This shaft links motor, gear and brake in a robot's wrist joint. Positions are in mm from the face that the front bearing's inner ring lies against, positive toward the brake.

- Bearings 20 x 27 x 4: -4 to 0, and 24 to 28.
- Rotor, bore 24, bonded: 1.5 to 19.5.
- Gear input, bore 18: stops at -17; its two ears, 18.6 apart, drive from there to -14.5. Ring nut M18 x 0.75: -26 to -23.
- Seal for a 17 mm shaft: -30 to -27, its lip at -28.5 to -27.5. The output flange, which turns slower, begins at -30.
- Brake washers, bore 18 with flats 16.9 apart: the first stops at 32.5. A circlip 1.2 thick holds the stack at 38.75.
- Encoder disc, bore 18, rests on the end at 43.6. Its set screw bears on a flat at 42.2.
- A separate 14 mm tube turns inside, full length.

It runs at 3,030 rpm with 0.4 N m at peak. The gear must come off without a press. 15,000 a year.

The tube inside and the 18 mm bores outside leave little wall, so I check that first. A 15 mm bore gives the tube 0.5 mm all round. The thinnest wall, under the brake's flats, is then 0.9 mm. At 0.4 N m a tube that thin sees only about 1 MPa in torsion, so the fits decide the sizes, not the torque.

42CrMo4 hollow bar, already quenched and tempered, is turned, and the bearing, gear and seal seats are ground. That avoids distortion from hardening such a thin part.

The shaft is thickest in the middle and steps down both ways, so every part goes on from its own end. A 27 mm collar, 1 mm thick, stops the rotor. In front, two flats 18.5 mm apart drive the gear's ears, and a relief ends the nut's thread. Behind, flats 16.8 mm apart run to the end and drive the washers. The circlip's groove is 17 mm across.

The model, in CadQuery:

```python
"""Small motor shaft. Its z runs toward the brake; the brief's zero, the front bearing's face, lies at z = -15."""

import cadquery as cq


class Sizes:
    """The named sizes of one piece or group."""


LEAD = 0.5  # lead-in chamfer
EDGE = 0.3  # broken edge
PLAY = 0.04  # off the diameter of a pilot
CLOSE = 0.01  # off the diameter of the pilots that keep the wave generator on the gear's axis
BEARING_FIT = 0.01  # k5


class SMALL_COUPLING(Sizes):
    m = 3


SLIDE_RING = 0.8
RUNNING_GAP = 0.2
LIP = 1.5  # shoulder behind a ball bearing


class CARRIER(Sizes):
    pilot = 2


class CAM(Sizes):  # the wave generator's hub and its ring nut
    flat = 0.25
    ear = 2.5


class STAR(Sizes):
    t = 2
    facing = 0.5
    washer = 1
    flat = 0.6
    spring_wave = 0.5
    shim = 0.5


class BOARD(Sizes):
    above = 13.5


class ENCODER(Sizes):
    lip = 0.6
    under = 3.3


def joint_size(j):
    """One size of joint module: the given sizes, and the levels along its axis that follow from them"""
    j.seat = -j.rim - RUNNING_GAP - SLIDE_RING  # where the output flange meets the next collar
    j.seal_z = j.seat + j.lip + LEAD
    j.land_top = j.seal_z + j.seal + LEAD
    j.ring_z = j.land_top + LEAD + j.coupling.m  # the main bearing's outer ring, behind the heads of its screws
    j.spline_top = j.ring_z - LEAD
    j.spline_z = j.spline_top - j.spline
    j.brim_z = j.ring_z + j.ring
    j.shelf_z = j.brim_z + j.brim
    j.front_z = j.shelf_z + LIP
    j.coil_top = j.deck - CARRIER.pilot - LEAD
    j.stack_z = j.coil_top - j.coil - j.stack
    j.rotor_z = j.stack_z - 2
    j.rotor_top = j.stack_z + j.stack + 2
    j.rear_z = j.deck
    j.washer_z = j.star_z - STAR.facing - STAR.washer
    j.spring_z = j.star_z + STAR.t + STAR.facing + STAR.washer
    j.shim_z = j.spring_z + j.clutch.t + STAR.spring_wave
    j.clip_z = j.shim_z + STAR.shim
    j.board_z = j.star_z + BOARD.above
    j.disc_z = j.board_z - ENCODER.under
    j.shaft_top = j.disc_z - ENCODER.lip
    j.shaft_z = j.spline_z - j.inner_seal.w
    j.end_r = j.shaft_r - 1  # both ends of the motor shaft
    j.nut_z = j.spline_z + LEAD
    j.nut_top = j.nut_z + j.nut.high
    j.relief_r, j.relief_top = j.end_r - 0.7 * j.nut.pitch, j.nut_top + 2 * j.nut.pitch
    j.cam_top = j.spline_top + j.ball
    return j


class SMALL(Sizes):
    coupling = SMALL_COUPLING
    rim = 44.5
    lip, seal, deck, star_z = 2, 4, 9, 19
    ring, brim, spline, ball = 12, 2.5, 6, 3.5
    stack, coil, rotor_r = 14, 4, 12
    shaft_r, shaft_bore, bearing_w, abut = 10, 7.5, 4, 1
    clip, clip_groove = 1.2, 8.5

    class inner_seal(Sizes):
        bore = 8.5
        w = 3

    class clutch(Sizes):
        t = 0.25

    class nut(Sizes):
        high = 3
        pitch = 0.75


def shaft_blank(j, stock=0):
    """As turned, with that stock on the seats that are ground."""
    land, cam, journal = j.inner_seal.bore + stock, j.end_r - CLOSE / 2 + stock, j.shaft_r + BEARING_FIT / 2 + stock
    rotor, end, abut, front_top = j.rotor_r - PLAY / 2, j.end_r - PLAY / 2, j.shaft_r + j.abut, j.front_z + j.bearing_w
    collar = max(j.rotor_z - 2, front_top + LEAD)
    return (
        cq.Workplane("XZ")
        .polyline([
            (j.shaft_bore, j.shaft_z + EDGE), (j.shaft_bore + EDGE, j.shaft_z),
            (land - LEAD, j.shaft_z), (land, j.shaft_z + LEAD),
            (land, j.spline_z), (j.end_r, j.spline_z + j.end_r - j.inner_seal.bore),
            (j.end_r, j.nut_top), (cam, j.relief_top), (cam, j.cam_top),
            (journal - EDGE, j.cam_top), (journal, j.cam_top + EDGE),
            (journal, front_top), (abut, front_top), (abut, collar),
            (j.rotor_r + 1.5, collar), (j.rotor_r + 1.5, j.rotor_z),
            (rotor, j.rotor_z), (rotor, j.rotor_top),
            (abut, j.rotor_top + 2), (abut, j.rear_z), (journal, j.rear_z),
            (journal, j.washer_z - EDGE), (journal - EDGE, j.washer_z), (end, j.washer_z),
            (end, j.clip_z - 0.1), (j.clip_groove, j.clip_z - 0.1),  # DIN 471
            (j.clip_groove, j.clip_z + j.clip), (end, j.clip_z + j.clip),
            (end, j.shaft_top - EDGE), (end - EDGE, j.shaft_top),
            (j.shaft_bore + EDGE, j.shaft_top), (j.shaft_bore, j.shaft_top - EDGE),
        ])
        .close()
        .revolve(360, (0, 0, 0), (0, 1, 0))
    )


def cam_flat(j):
    return j.end_r + CAM.flat


j = joint_size(SMALL)

# behind the ring nut's thread
relief = (
    cq.Workplane("XY", origin=(0, 0, j.nut_top))
    .circle(j.shaft_r)
    .circle(j.relief_r)
    .extrude(j.relief_top - j.nut_top)
)

# drive the wave generator
cam_flats = (
    cq.Workplane("XY", origin=(0, 0, j.cam_top))
    .pushPoints([(cam_flat(j) + 1, 0), (-cam_flat(j) - 1, 0)])
    .rect(2, j.shaft_r)
    .extrude(CAM.ear + LEAD)
)

# drive the brake washers and the encoder disc
end_flats = (
    cq.Workplane("XY", origin=(0, 0, j.washer_z))
    .pushPoints([(j.end_r, 0), (-j.end_r, 0)])
    .rect(2 * STAR.flat, j.end_r)
    .extrude(j.shaft_top - j.washer_z)
)

result = shaft_blank(j).cut(relief).cut(cam_flats).cut(end_flats)
```
